- Ties the upper and lower yokes of a reactor's gapped iron core, one plate at the front and one at the rear of each of three legs. 3,600 a year, all alike.
- Datum: lower bolt axis, on the core's flat face. Upper bolt 212.75 mm above, ±1.5 mm as the core is trimmed.
- Both bolts are M8 in 10 mm insulating sleeves, which reach 4.5 mm out from the core. Each clamps with 5 kN.
- Outside the plate: a steel foot, flat from 20 below to 12 above datum, and a steel clamp, 17 either side of the upper bolt. The plate earths the clamp, and at the front the core, to the foot.
- Between them a coil former, bore 51 wide with 2.5 mm corner radii, is wedged against the rear plate; the 30 mm wide wedges bear on the front one.
- Room: 3 mm thick; 20 below datum to 22 above the upper bolt.
- The leg's 50 Hz flux crosses 2 mm gaps behind the plate, which mustn't bridge them.
- Lifting: allow the whole 55 kg on one plate.
- Dry cabinet, 40 °C air; core about 100 °C (estimate).

The plate runs past every gap in the leg, so magnetic steel would carry flux round them. 304 stainless is non-magnetic, and its resistance, some 40 times copper's, keeps eddy currents small. Left bare, it also earths the clamp and, at the front, the core.

It is a flat blank, laser-cut from 2.66 mm sheet and deburred, so it lies flat on the core.

- **Width 46 mm:** this fills the flat of the former's wall, 51 less two 2.5 mm radii. At the rear, a wider plate would ride on the corners.
- **Length 246.75 mm:** 17 mm beyond each bolt centre. That ends level with the clamp and 3 mm short of the foot's bend.
- **Holes:** 10.5 mm clears the sleeve at the bottom. The top is a 10.5 x 13.5 slot, so the yoke can seat on the leg at any trim before the bolts are tightened.

Lifting puts 55 x 9.81 = 540 N on 35.5 x 2.66 = 94 mm² beside a hole, about 6 MPa. The slot holds by friction: 5 kN x 0.15 = 750 N on one face.

CAD program (CadQuery, mm):

```python
"""Tie plate. Non-magnetic, so that it holds the yokes together without bridging the gaps.

The origin is on the core's face, midway between the bolts: 106.375 mm above the lower bolt axis. y points up, z away from the core.
"""

import cadquery as cq

YOKE_H = 44
BLOCKS = 4                  # in each leg
BLOCK_H = 40.5
GAP = 2                     # with the shims, three gaps and five turns give 0.021 mH
SHIMS, SHIM_T = 3, 0.25     # dry leaves under the top yoke: one more or less trims a phase by 3%
LEG_H = BLOCKS * BLOCK_H + (BLOCKS - 1) * GAP
WINDOW_H = LEG_H + SHIMS * SHIM_T
BOLT_RISE = WINDOW_H + YOKE_H
TIE_T = 2.66
TIE_W = 46
TIE_ADJUST = 3              # its upper hole is a slot, so that the top yoke seats on the legs
CLAMP_H = 34
TIE_L = BOLT_RISE + CLAMP_H
CORNER_R = 1
BOLT_HOLE = 10.5

plate = (
    cq.Workplane("XY")
    .rect(TIE_W, TIE_L)
    .extrude(TIE_T)
    .edges("|Z")
    .fillet(CORNER_R)
    .faces(">Z")
    .workplane(origin=(0, 0, 0))
    .pushPoints([(0, -BOLT_RISE / 2)])
    .hole(BOLT_HOLE)
    .faces(">Z")
    .workplane(origin=(0, 0, 0))
    .pushPoints([(0, BOLT_RISE / 2)])
    .slot2D(BOLT_HOLE + TIE_ADJUST, BOLT_HOLE, 90)
    .cutThruAll()
)

result = plate
```
